The rover's audio amplifier, a 27 x 21 mm board, has to stand upright near the left edge of the chassis plate. This part holds it.

Coordinates are x left and y aft from mid-axle, heights from the plate's top. The board's back is at y = 42, its centre at x = 38.5, height 11.5. Its two holes are at x = 29.5 and 47.5, height 5.5, for 2.2 x 6.5 tapping screws. Leads are soldered to its back near the top edge, so keep that open.

Two 2.9 x 9.5 tapping screws come up through the 3 mm plate at (37, 56.5) and (44.5, 56.5). The plate ends at x = 50. The battery case occupies x below 28.5 from y = 56.5 aft, and x below 33 from y = 61 aft, and a speaker with its post hangs 10.5 mm or more above the plate at x below 38, y = 48 to 61. The load is only plugs and handling. Twenty a year.

An upright board screwed from below calls for an L. I print it in PETG, standing on its foot, which needs no tooling for 20 pieces.

The wall is 4 mm thick and only 11 mm high, so the upper half of the board's back stays open for soldering. Two 2 mm bosses hold the board off the wall. Their 1.7 mm pilots give the small screws 4.9 mm of grip after the 1.6 mm board.

The foot is 7.5 mm thick, because the plate screws reach 6.5 mm into it. It passes 3 mm under the speaker. Behind the wall it starts at x = 33.5 and ends at y = 60, just clear of the battery case.

At the outer end a 2 mm web, 18 mm high, ties wall and foot together against a push on the board. It stands at x = 48 to 50, beyond the speaker and flush with the plate's edge.

CAD program (FreeCAD, mm):

```python
"""Amplifier holder."""

import FreeCAD as App
import Part
from FreeCAD import Vector

wheel_d = 65
axle_z = wheel_d / 2
case_h = 23
plate_t, plate_w = 3, 100
plate_z = axle_z + case_h / 2
plate_top = plate_z + plate_t
amplifier_at, amplifier_size, amplifier_holes = (38.5, 42, 58.5), (27, 21), [(9, -6), (-9, -6)]
holder_end, holder_h, holder_screws = 60, 18, [(37, 56.5), (44.5, 56.5)]
pilot_d = 2.3

x, y, z = amplifier_at
left, right, face = x - amplifier_size[0] / 2 + 1, plate_w / 2, y + 2

wall = Part.makeBox(right - left, 4, holder_h - 7, Vector(left, face, 0))
outline = [(left, face), (right, face), (right, holder_end), (left + 7.5, holder_end), (left + 7.5, face + 4), (left, face + 4)]
profile = Part.makePolygon([Vector(px, py, 0) for px, py in outline + outline[:1]])
base = Part.Face(profile).extrude(Vector(0, 0, 7.5))
side = Part.makeBox(2, holder_end - face, holder_h, Vector(right - 2, face, 0))
holder = wall.multiFuse([base, side]).removeSplitter()

spots = [Vector(x + dx, y, z - plate_top + dz) for dx, dz in amplifier_holes]
bosses = [Part.makeCylinder(2.5, face - y, spot, Vector(0, 1, 0)) for spot in spots]
holder = holder.multiFuse(bosses).removeSplitter()

holes = [Part.makeCylinder(0.85, 12, spot - Vector(0, 6, 0), Vector(0, 1, 0)) for spot in spots]
holes += [Part.makeCylinder(pilot_d / 2, holder_h + 2, Vector(px, py, -1)) for px, py in holder_screws]
holder = holder.cut(holes)

result = holder
Part.show(result)
```
